Two upright steel cheeks carry the swivel housing of a robot's towing arm. Their sloping rear edges are open, and this part closes them.

Datum: the swivel axis and the top of the frame; "behind" is away from the straight arm.
- The cheeks' inner faces are 50 mm apart. Their rear edge rises from 205 mm behind the axis at height 0 to 118 mm behind at height 141 mm, then runs level toward the axis.
- The housing is a 70 mm cylinder, from 59 to 163 mm high.
- The part ties the cheeks together against 400 N sideways, which pulls at the arm's hook, about 155 mm below the top of the frame.
- A sensor bracket is screwed on top with two M4 screws, on the middle line 86 and 102 mm behind the axis.
- A cable clamp sits on the slope, 110 mm up it from the foot, with M4 screws 30 mm apart.
- Neither screw position can be reached from inside.

300 a year, indoors.

The rear edge has one corner, so the part is a strip with one bend. It is 50 mm wide to fit between the cheeks, with its outer face level with their edges, where it is welded. The top leg runs 83 mm forward until it touches the housing, 35 mm from the axis. The sloping leg follows the cheeks down and stops 5 mm short of the frame.

Strength asks little: 400 N across a 50 × 4 mm section is 2 MPa of shear. The pull also bends the pedestal sideways, with a lever of 155 + 141 = 296 mm at the top leg, or 118 Nm. The cheeks take that as a pair, at least 50 mm apart: at most 118 / 0.05 = 2.4 kN, up in one and down in the other. The strip carries only the shear between them; alone it would fail, as the moment would twist its flat top leg at 118 000 / (50 × 4² / 3) = 440 MPa. The threads set the thickness. No nut can be held inside, so all four M4 holes are tapped in the sheet, and 4 mm gives nearly six turns.

Two holes lie on the middle line of the top for the sensor bracket. The other two are square to the slope, 15 mm to each side, for the cable clamp.

S235, laser cut and folded, matches the cheeks for welding and is powder coated with them.

CAD program (build123d, mm):

```python
"""Pedestal back.

The swivel axis is x = y = 0, and behind it is -y. z counts from the floor: the top of the frame is z = 377.
"""

import math
from build123d import *

XY = Plane.XY
YZ = Plane.YZ
SIDES = (-1, 1)
DECK_Z = 352
RAIL = 25
RAIL_TOP = DECK_Z + RAIL
PEDESTAL_X = 25
NECK_Z = (458, 518)
PEDESTAL_SLOPE, SENSOR_FEET = [(-205, RAIL_TOP), (-118, NECK_Z[1])], [(0, -102), (0, -86)]
SADDLE_UP = 110
SADDLE_AT = (74, 540)
SADDLE_TILT = 45
SADDLE_SCREW = 15
HOUSING_D = 70
CHANNEL_X = 52


def corners(points, inset=0.0, closed=True):
    """Corners (x, y, radius) of a line that runs anticlockwise, moved to its left by inset; each radius keeps its centre."""
    points, out = [(*p, 0)[:3] for p in points], []
    for k, (x, y, r) in enumerate(points):
        here = Vector(x, y)
        before = (here - Vector(*points[k - 1][:2])).normalized()
        after = (Vector(*points[(k + 1) % len(points)][:2]) - here).normalized()
        if not closed:
            before, after = (after, after) if k == 0 else (before, before) if k == len(points) - 1 else (before, after)
        mitre = (before + after) / (1 + before.dot(after))
        out.append((x - inset * mitre.Y, y + inset * mitre.X, r and r - math.copysign(inset, before.cross(after).Z * inset)))
    return out


def outline(points, inset=0.0):
    """A face through corners (x, y) or (x, y, radius)."""
    points, runs = corners(points, inset), []
    for k, (x, y, r) in enumerate(points):
        here = Vector(x, y)
        back, on = ((Vector(*points[j % len(points)][:2]) - here).normalized() for j in (k - 1, k + 1))
        half = math.radians(back.get_angle(on)) / 2
        runs.append([here + back * (r / math.tan(half)), here + (back + on).normalized() * (r / math.sin(half) - r), here + on * (r / math.tan(half))] if r > 0 else [here])
    edges = []
    for run, following in zip(runs, runs[1:] + runs[:1]):
        edges += [Edge.make_three_point_arc(*run)] if len(run) == 3 else []
        edges += [Edge.make_line(run[-1], following[0])] if (following[0] - run[-1]).length > 1e-6 else []
    face = Face(Wire(edges))
    return face if face.normal_at().Z > 0 else -face


def prism(face, plane, start, end, mode=Mode.ADD, taper=0):
    """Extrudes a flat outline that is drawn on plane, from start to end along the plane's axis (x, y or z)."""
    axis = Vector(*(abs(v) for v in plane.z_dir))
    return extrude((Plane(plane.origin + axis * start, plane.x_dir, plane.z_dir)).location * face, amount=abs(end - start), dir=axis * math.copysign(1, end - start), taper=taper, mode=mode)


def rod(d, plane, start, end, at=((0, 0),), mode=Mode.ADD):
    """Round bosses square to plane, from start to end, at points of that plane."""
    axis = Vector(*(abs(v) for v in plane.z_dir))
    add([Solid.make_cylinder(d / 2, abs(end - start), Plane(plane.from_local_coords((u, v)) + axis * min(start, end), z_dir=axis)) for u, v in at], mode=mode)


def holes(d, plane, start, end, at=((0, 0),)):
    rod(d, plane, start, end, at, Mode.SUBTRACT)


def folded(points, t):
    """The section of a sheet t thick that lies to the left of a line; each bend has an inside radius of t."""
    turns = [(Vector(*b) - Vector(*a)).cross(Vector(*c) - Vector(*b)).Z for a, b, c in zip(points, points[1:], points[2:])]
    line = [(*p, r) for p, r in zip(points, [0, *(2 * t if turn > 0 else t for turn in turns), 0])]
    return outline(line + corners(line, t, closed=False)[::-1])


def blind(d, depth, place):
    """A blind hole that goes in along -z of place."""
    add(place * Solid.make_cylinder(d / 2, depth, Plane.XY.offset(-depth)), mode=Mode.SUBTRACT)


def facing(point, way, x=None):
    """The place at point whose z points that way."""
    return Location(Plane(Vector(point), x_dir=x, z_dir=way))


def swung(point, angle, about=(0, 0)):
    """A point of a plane, turned by angle and moved to about."""
    c, s = math.cos(math.radians(angle)), math.sin(math.radians(angle))
    return about[0] + point[0] * c - point[1] * s, about[1] + point[0] * s + point[1] * c


def saddle_seats():
    """Seats of two cable clamps, with the cables along y of each: the first is on this part's slope, the second is on another part and not used here."""
    foot, top = (Vector(0, y, z) for y, z in PEDESTAL_SLOPE)
    up = (top - foot).normalized()
    return [facing(foot + up * SADDLE_UP, (0, -up.Z, up.Y), (1, 0, 0)), facing((-CHANNEL_X, *SADDLE_AT), (-1, 0, 0), (0, *swung((0, 1), -SADDLE_TILT)))]


def saddle_screws(k):
    return [saddle_seats()[k] * Pos(s * SADDLE_SCREW, 0, 0) for s in SIDES]


(y0, z0), (y1, z1) = PEDESTAL_SLOPE
with BuildPart() as part:
    prism(folded([(-HOUSING_D / 2, z1), (y1, z1), (y0 + (y1 - y0) / 20, z0 + (z1 - z0) / 20)], 4), YZ, -PEDESTAL_X, PEDESTAL_X)
    holes(4, XY, z1 - 4, z1, SENSOR_FEET)
    for place in saddle_screws(0):
        blind(4, 4, place)

result = part.part
```
